- Keeps fingers off the bevel gear at the knee of a walking robot that people catch and lift.
- Datum: the knee axis and the inner face of the outer shin plate. Angles count from straight back, upward positive.
- The bevel gear is fixed to that plate and is 77.1 mm across. The large ends of its teeth lie 3 to 6 mm inward of the datum face, the small ends 9 to 11 mm.
- Its mate rolls round it as the knee bends: centred at -90° with the leg straight, then through the front to 150° at full bend. It fills about 27° to either side.
- The plate's rim has a radius of 46 mm. It has three 3.4 mm holes at radius 42.7 mm, at -5°, 50° and 105°, and is 5 mm thick.
- The thigh's side passes 12 mm inward of the datum, and screw heads on it 9 mm; level with the axis it reaches only 27 mm back; a fan on it comes within 52 mm of the axis.
- Indoors, dusty. 24 a year.

The teeth are exposed all round, except where the mating gear lies. Covered are those at the back and top, where a hand takes hold of the leg. The guard is a plain arc from -15° to 115°. It cannot go further round at the top: at full bend the mating gear reaches to about 123°, which leaves 8°.

The guard alone does not keep fingers out of the mesh: the mating gear rolls only through the 230° that it leaves open, where a finger fits the 12 mm gap between plate and thigh and can be drawn in. A thinner ring on the shin plate could pass outside the mating gear, but would leave the space before and behind the thigh open. So a hood right round the knee is asked of the thigh's designer: a 3 mm wall of 47 mm inner radius that ends 1 mm short of the datum face, and a floor 13 mm inward of that face that closes the space before and behind the thigh to within 2 mm of the mating gear. The thigh as drawn has none, and the knee must not be driven without one.

It is laser cut from 8 mm 6061 plate. That depth covers the large ends of the teeth and leaves 4 mm to the moving thigh, too narrow for a finger, and 1 mm to its screw heads. Behind the straight knee, though, no thigh lies beside the guard, and the small ends of the teeth stand 3 mm inward of it, where a finger reaches them; the hood's floor, 2 mm inward of the teeth, must close this too.

The inner radius is 39.5 mm, 0.9 mm outside the gear. So small a gap is safe because gear and guard sit on the same plate. The outer radius follows the plate's rim at 46 mm, 6 mm inside the fan. The hood's wall takes 3 mm of that, with 1 mm to the guard and 2 mm to the fan.

Three M3 threads run right through, so screws come from the plate's outer side and nothing projects toward the thigh. The 6.5 mm band leaves about 1.7 mm beside each thread.

The part in build123d (millimetres):

```python
"""Knee guard.

The origin lies on the knee axis, 42 mm inward of the datum face; x points outward, y back and z up.
"""

import math
from collections import namedtuple
from build123d import *

X = Vector(1, 0, 0)
Y = Vector(0, 1, 0)
DOWN = (Align.CENTER, Align.CENTER, Align.MAX)


def side(x):
    """Sketch plane with y across and z up; it extrudes outward."""
    return Plane((x, 0, 0), Y, X)


def polar(radius, degrees):
    return radius * math.cos(math.radians(degrees)), radius * math.sin(math.radians(degrees))


def bore(diameter, *centres):
    """Round holes in the open sketch."""
    with Locations(*(centres or [(0, 0)])):
        Circle(diameter / 2, mode=Mode.SUBTRACT)


PITCH = {2.5: 0.45, 3: 0.5, 4: 0.7, 5: 0.8, 6: 1}
Screws = namedtuple("Screws", "d length grip out seats head lock", defaults=["Cap", "thread lock"])


def seats_of(screws, depth=0):
    return [Plane(Vector(p) - screws.out * depth, z_dir=screws.out).location for p in screws.seats]


def tap(*sets, through=0):
    """Tapped holes: through that thickness, or blind with the tap drill three pitches deeper."""
    for screws in sets:
        pitch = PITCH[screws.d]
        thread = through or screws.length - screws.grip + 2 * pitch
        with Locations(*seats_of(screws, screws.grip)):
            Cylinder(screws.d / 2, thread, align=DOWN, mode=Mode.SUBTRACT)
            if not through:
                Cylinder((screws.d - pitch) / 2, thread + 3 * pitch, align=DOWN, mode=Mode.SUBTRACT)


MITRE_BACK = 42
SHIN_IN = MITRE_BACK
SHIN_PLATE = 5
KNEE_R = 46  # leaves 1 mm to the hood that the thigh still needs over the mesh
KNEE_GUARD = 8
SHIN_OUT = SHIN_IN + SHIN_PLATE
KNEE_GUARD_SCREWS = Screws(3, 12, SHIN_PLATE, X, [(SHIN_OUT, *polar(KNEE_R - 3.3, a)) for a in (-5, 50, 105)])

with BuildPart() as guard:
    with BuildSketch(side(SHIN_IN)):
        Circle(KNEE_R)
        bore(2 * KNEE_R - 13)
        Polygon((0, 0), *[polar(2 * KNEE_R, a) for a in (-15, 30, 75, 115)], align=None, mode=Mode.INTERSECT)
    extrude(amount=-KNEE_GUARD)
    tap(KNEE_GUARD_SCREWS, through=KNEE_GUARD)

result = guard.part
```
